- The catch in the tool's half of a robot tool changer. Three balls on the robot's side move out under it and hold the tool.
- Datum: the parting face between the halves, on the axis; depths run down into the tool half.
- Seat in the aluminium tool half: a Ø44 bore, open at the bottom, ending upward at a shoulder 2.5 mm deep with a Ø33 opening.
- Balls: Ø8, 7 mm deep, centres on a Ø27.5 circle when locked. They draw in 1.9 mm to release.
- The ball carrier is a Ø31.9 nose that reaches 13.5 mm deep.
- Each ball pushes outward with up to 300 N and must pull the halves together. The tool weighs up to 30 N.
- Many changes a day, in coolant mist.
- 400 a year.

Balls touch at small spots with very high pressure, which would dent aluminium at once. The catch is therefore a separate ring of stainless 420, turned, hardened to 52 HRC and ground. It resists both the balls and the coolant.

A 45° ledge turns the balls' outward push into an equal upward pull. Each ball meets it at a radius of 16.6 mm, 0.5 mm outside the ledge's inner edge. Below the ledge the bore opens to Ø36.5 and clears the balls by 0.5 mm. The upper bore is Ø32.1, so the nose passes with 0.1 mm all round, and so do the balls when drawn in.

The ring is 10 mm high and pressed in from below, 0.08 mm oversize on diameter, with a chamfer to start it. Its top face meets the tool half's shoulder. The pull goes through that shoulder, so the press fit only keeps the ring in place.

CAD program (OpenSCAD, mm):

```openscad
// Lock ring. Its 45 degree ledge bears on the balls

$fn = 96;

NOSE_R = 16;
BALL_D = 8;
BALL_CIRCLE = 13.75;
BALL_Z = -7;
RING_R = 22;
RING_Z = [-12.5, -2.5];
RING_PRESS = 0.04;
LEDGE = BALL_CIRCLE + BALL_Z + BALL_D / sqrt(2);  // r + z along the lock ring's cone
RELIEF_BORE_R = BALL_CIRCLE + BALL_D / 2 + 0.5;

bore = NOSE_R + 0.05;

module lock_ring() {
    rotate_extrude()
        polygon([
            [bore + 0.6, RING_Z[1]],
            [bore, RING_Z[1] - 0.6],
            [bore, LEDGE - bore],
            [RELIEF_BORE_R, LEDGE - RELIEF_BORE_R],
            [RELIEF_BORE_R, RING_Z[0]],
            [RING_R + RING_PRESS, RING_Z[0]],
            [RING_R + RING_PRESS, RING_Z[1] - 0.5],
            [RING_R + RING_PRESS - 0.5, RING_Z[1]],
        ]);
}

lock_ring();
```
